Design the last wheel of a gear train that turns the upper plate of a lapping machine at 20 rpm with 190 N m, and must bear 570 N m if the plates jam. It has 120 teeth of module 3 and 20°, and meshes with a 64-tooth idler, 30 wide, at a centre distance of 276.

Take the underside of the idler's teeth as height 0. The upright shaft is 34.975 in diameter and ends at −11; two opposite keys, 10 × 8 and 36 long, stand 3 out of it from −8 to 28. A spacer of 45 diameter bears on the wheel from above at 30, and a screwed washer of 56 clamps it from below. Another hub turns from 32 upward, and neighbouring shafts leave a radius of 200 free. The place is dry and greased by a brush. Yearly need: 60.

The tooth force is small, 190/0.18 = 1,060 N, and 3,170 N in a jam, so wear decides the material: 42CrMo4, hobbed and nitrided, with the bore ground afterwards.

With another hub 2 above the teeth, the wheel can only grow downward. A hub of 64 diameter reaches to −12, which makes the bore 42 long. It houses the whole of both keys and stands 1 past the shaft's end, so the washer clamps the wheel and not the shaft. Each key bears on about 26 × 3 mm, which gives 70 MPa if both bear alike; a single key would carry 140. In a jam the two never share quite alike, so they count as one and a half: 280 MPa, which C45 still bears, while a single key would take 420 and be crushed.

A solid disc would weigh some 24 kg. Between diameters 90 and 326 the wheel is turned down to a web of 15, and six holes of 50 pierce it. That takes off over 10 kg and leaves a rim 13 thick under the teeth.

The part in FreeCAD (millimetres):

```python
"""Drum wheel."""

import math
import FreeCAD as App
import Part
from FreeCAD import Vector

DRUM_TAIL_D = 35
DRUM_HUB_Z = 368
MODULE = 3
FACE = 30
DRUM_WHEEL = 120
DRUM_WHEEL_Z = 380
WEB_HOLES = 6
WEB_HOLE = 50
HUBS = {"Sun wheel": 110, "Drum wheel": 64, "Idler": 70, "Drum pinion": 62, "Sun pinion": 70, "Lift pinion": 36}
HUB_ROOT = 2.5  # fillet between a hub and its wheel
WEBS = {"Lower wheel": (150, 280), "Sun wheel": (120, 256), "Drum wheel": (90, 326)}  # from hub to rim
BACKLASH, ROOT_ROUND = 0.07, 0.1  # shares of the module: each tooth is thinned by one, and its root is rounded as high as the other
KEYS = {11: (4, 4, 2.5), 16: (5, 5, 3), 18: (6, 6, 3.5), 24: (8, 7, 4), 28: (8, 7, 4), 35: (10, 8, 5), 40: (12, 8, 5), 42: (12, 8, 5), 58: (12, 8, 5), 95: (20, 12, 7.5)}  # by shaft diameter: width, height, depth in the shaft; DIN 6885, but smaller for 58 and 95
KEYWAY_PLAY = 0.3  # over the key's back
UP = Vector(0, 0, 1)


def polar(r, angle):
    return Vector(r * math.cos(math.radians(angle)), r * math.sin(math.radians(angle)), 0)


def section(*points):
    """Half the section of a round piece, through (diameter, z) or (diameter, z, corner radius)."""
    corners = [Vector(p[0] / 2, 0, p[1]) for p in points]
    runs = []
    for i, (point, p) in enumerate(zip(points, corners)):
        if len(point) < 3:
            runs.append([p])
            continue
        a = (corners[i - 1] - p).normalize()
        b = (corners[(i + 1) % len(corners)] - p).normalize()
        half = a.getAngle(b) / 2
        leg = point[2] / math.tan(half)
        runs.append([p + a * leg, p + (a + b).normalize() * (point[2] / math.sin(half) - point[2]), p + b * leg])
    edges = []
    for run, following in zip(runs, [*runs[1:], runs[0]]):
        if len(run) == 3:
            edges.append(Part.Arc(*run).toShape())
        if (following[0] - run[-1]).Length > 1e-6:
            edges.append(Part.LineSegment(run[-1], following[0]).toShape())
    return Part.Face(Part.Wire(edges))


def turned(*points):
    """A round piece about the z axis, from half its section."""
    return section(*points).revolve(Vector(0, 0, 0), UP, 360)


def teeth(module, count):
    """Involute teeth of 20 degrees with rounded roots and one tooth on +x."""
    pressure, pitch, rounding = math.radians(20), module * count / 2, ROOT_ROUND * module
    base, backlash = pitch * math.cos(pressure), module * BACKLASH
    inner, outer = pitch - module * 1.25, pitch + module
    flank = (inner + rounding, pitch, outer)

    def half(r):
        roll = math.acos(min(1, base / r))
        return math.degrees((math.pi * module / 2 - backlash) / (2 * pitch) + math.tan(pressure) - pressure - math.tan(roll) + roll)

    edges, step = [], 360 / count
    for k in range(count):
        rise, fall, following = ([polar(r, n * step + side * half(r)) for r in flank] for n, side in ((k, -1), (k, 1), (k + 1, -1)))
        arcs = rise, (rise[2], polar(outer, k * step), fall[2]), fall[::-1], (fall[0], polar(inner, (k + 0.5) * step), following[0])
        edges += [Part.Arc(*points).toShape() for points in arcs]
    return Part.Face(Part.Wire(edges))


def keyway_reach(bore):
    _, high, sunk = KEYS[bore]
    return bore / 2 + high - sunk + KEYWAY_PLAY


def keyway(bore, z0, z1, turn=0):
    wide = KEYS[bore][0]
    slot = Part.makeBox(keyway_reach(bore), wide, z1 - z0, Vector(0, -wide / 2, z0))
    return slot.rotated(Vector(0, 0, 0), UP, turn)


def plain_bore(d, z0, z1):
    return turned((0, z0), (d + 2, z0), (d, z0 + 1), (d, z1 - 1), (d + 2, z1), (0, z1))


def hub(d, root, end, edge=0.5):
    """Stands on a wheel's side at the height root, where it has a fillet."""
    return turned((0, root), (d + 2 * HUB_ROOT, root), (d, root, HUB_ROOT), (d, end - math.copysign(edge, end - root)), (d - 2 * edge, end), (0, end))


def web(wheel, nave, rim, face):
    """Thins a wheel between two diameters to half its face, and pierces it."""
    for z, floor in ((0, face / 4), (face, 3 * face / 4)):
        wheel = wheel.cut(turned((nave, z), (nave, floor, 5), (rim, floor, 5), (rim, z)))
    for k in range(WEB_HOLES):
        place = polar((nave + rim) / 4, (k + 0.5) * 360 / WEB_HOLES)
        wheel = wheel.cut(Part.makeCylinder(WEB_HOLE / 2, face, place))
    return wheel


hub_end = DRUM_HUB_Z - DRUM_WHEEL_Z
part = teeth(MODULE, DRUM_WHEEL).extrude(UP * FACE)
part = part.fuse(hub(HUBS["Drum wheel"], 0, hub_end)).removeSplitter()
part = part.cut(plain_bore(DRUM_TAIL_D, hub_end, FACE))
for turn in (0, 180):
    part = part.cut(keyway(DRUM_TAIL_D, hub_end, FACE, turn))
part = web(part, *WEBS["Drum wheel"], FACE)

result = part
Part.show(result)
```
